Ceiling of a 27 mm slit round a robot's waist, shutting it off behind. Datum: base centre, y rearward, z over the floor, mm.
- Hangs from a steel plate, underside z 377, by 4.2 tapping screws from above at (±185, −60) and (±70, 172).
- Lower face z 343, radius 238; the body above starts at z 365, radius 235.
- Slit floor at z 316.
- Lidar at (0, −188) scans 240° at z 330; that view stays open.
- A rear cover is screwed on from the front at (±198, 98, 330).
- Passing through: 20 mm posts at (±120, −92) and (±120, 132); cables, 120 × 36, at (0, 135).
- Inside: 50 mm speakers at (±62, −110), sounding down; sensors at (±125, −148, 357), looking forward, 30° down and 10° outward.
- 2,000 a year, indoors.

Ceiling, outer rim and rear wall can all be drawn vertically, so one ABS moulding does the three jobs.

The ceiling is 3 mm thick and the rim thins to 1.6 mm at its top, with a 4 mm radius on the lower edge. Four bosses rise to the steel plate and take the tapping screws from above, so none shows in the slit.

The wall stands at y 98. The lidar's outermost rays leave the base well ahead of that, so it costs no view. It is 2.4 mm thick at its root and stops 1 mm over the slit's floor, so it never carries the body. The rear cover's two screws pass through forks that open downward, which the mould can form without side cores.

Four 3 mm slots under each speaker let the sound out. A 14 × 30 mm opening ahead of each sensor clears its slanting beam. The post holes leave 1 mm all round.

CAD program (CadQuery, mm):

```python
"""Collar. The slit's ceiling, with the wall that ends the slit."""

import math
import cadquery as cq

WALL = 3
DRAFT, PIN_DRAFT = 0.75, 0.55
LONG_BOSS_D, LONG_PILOT_D = 8.5, 3.3  # for 4.2 mm tapping screws
CLEAR = {3: 3.4, 3.5: 4, 4: 4.5, 4.2: 4.6, 5: 5.5, 6: 6.6, 8: 9}  # clearance holes
DRUM_TOP = 316
TRUNK_Y, TRUNK_W, TRUNK_L = 135, 36, 120  # cable and air way behind the slit
COLLAR_Z, COLLAR_R, COLLAR_EDGE_R = 343, 238, 4
FOOT_Z, FOOT_R = 365, 235
SLIT_END_Y, SLIT_WALL_T = 100, 2.4
COLLAR_BOSSES = [(-185, -60), (185, -60), (-70, 172), (70, 172)]
SPEAKERS = [(-62, -110), (62, -110)]  # they sound into the slit
GRILLE_SLOT = 3
GRILLE_PITCH = 7
SERVICE_Z = 330
NECK_ENDS = [(s * 198, SERVICE_Z) for s in (-1, 1)]  # screws through the wall that ends the slit
SLIT_POSTS = [(x, y) for x in (-120, 120) for y in (-92, 132)]
SLIT_POST_D = 20
DROP_X = 125
DROP_Y = -148
DROP_Z = 357
DROP_DIP = 30
DROP_SPLAY = 10
DROP_SLOT = (14, 30)
FLOOR_Z = 377
DOWN = (0, 0, -1)


def across(y):
    """The upright plane at y: x to the right, z up, facing the front."""
    return cq.Workplane("XZ", origin=(0, y, 0))


def slope(degrees):
    return math.tan(math.radians(degrees))


def cones(places, r1, r2, length):
    """Cones that hang from the floor's height."""
    cone = cq.Solid.makeCone(r1, r2, length, cq.Vector(0, 0, 0), cq.Vector(*DOWN))
    return (
        cq.Workplane("XY", origin=(0, 0, FLOOR_Z))
        .pushPoints(places)
        .eachpoint(lambda loc: cone.moved(loc), True)
    )


def bosses(places, d, length):
    """Drafted bosses, each from its tip back to the wall."""
    return cones(places, d / 2, d / 2 + length * slope(DRAFT), length)


def pilots(places, d, depth):
    """Cored holes, which narrow toward their floor."""
    return cones(places, d / 2 + 0.05, d / 2 + 0.05 - depth * slope(PIN_DRAFT), depth)


def turned(*points):
    """A half section (radius, z), revolved about z."""
    return cq.Workplane("XZ").polyline(points).close().revolve(360, (0, 0, 0), (0, 1, 0))


collar = (
    turned((0, COLLAR_Z), (COLLAR_R, COLLAR_Z), (FOOT_R + 0.5, FOOT_Z), (0, FOOT_Z))
    .edges("%CIRCLE")
    .edges("<Z")
    .fillet(COLLAR_EDGE_R)
)
inner = FOOT_R + 0.5 - 1.6
collar = collar.cut(
    turned(
        (0, COLLAR_Z + WALL),
        (inner - 1, COLLAR_Z + WALL),
        (inner - 0.3, COLLAR_Z + WALL + 0.7),
        (inner, FOOT_Z),
        (0, FOOT_Z),
    )
)

slit_wall = (
    cq.Workplane("XY", origin=(0, 0, COLLAR_Z))
    .center(0, SLIT_END_Y - 2)
    .rect(2 * math.sqrt((COLLAR_R - COLLAR_EDGE_R - 1) ** 2 - SLIT_END_Y ** 2), SLIT_WALL_T)
    .extrude(DRUM_TOP + 1 - COLLAR_Z, taper=DRAFT)
)
collar = collar.union(slit_wall)

# forks for the rear cover's screws
for x, z in NECK_ENDS:
    r, drop = CLEAR[3.5] / 2, z - DRUM_TOP
    fork = (
        across(SLIT_END_Y)
        .moveTo(x - r, z)
        .threePointArc((x, z + r), (x + r, z))
        .lineTo(x + r + drop * slope(1), z - drop)
        .lineTo(x - r - drop * slope(1), z - drop)
        .close()
        .extrude(2 * SLIT_WALL_T)
    )
    collar = collar.cut(fork)

collar = collar.union(bosses(COLLAR_BOSSES, LONG_BOSS_D, FLOOR_Z - COLLAR_Z - 1))
collar = collar.cut(pilots(COLLAR_BOSSES, LONG_PILOT_D, FLOOR_Z - COLLAR_Z - WALL))

# openings through the ceiling
ceiling = cq.Workplane("XY", origin=(0, 0, COLLAR_Z))
grilles = [(x, y + (i - 1.5) * GRILLE_PITCH) for x, y in SPEAKERS for i in range(4)]
collar = (
    collar.cut(ceiling.pushPoints(SLIT_POSTS).circle(SLIT_POST_D / 2 + 1).extrude(WALL))
    .cut(ceiling.pushPoints([(0, TRUNK_Y)]).slot2D(TRUNK_L, TRUNK_W).extrude(WALL))
    .cut(ceiling.pushPoints(grilles).slot2D(32, GRILLE_SLOT).extrude(WALL))
)

# for the drop sensors' beams
drop_slot = (
    ceiling.rect(*DROP_SLOT)
    .extrude(WALL)
    .edges("|Z")
    .fillet(4)
    .translate((0, (COLLAR_Z + WALL / 2 - DROP_Z) / slope(DROP_DIP), 0))
)
for s in (-1, 1):
    collar = collar.cut(
        drop_slot.rotate((0, 0, 0), (0, 0, 1), s * DROP_SPLAY).translate((s * DROP_X, DROP_Y, 0))
    )

result = collar
```
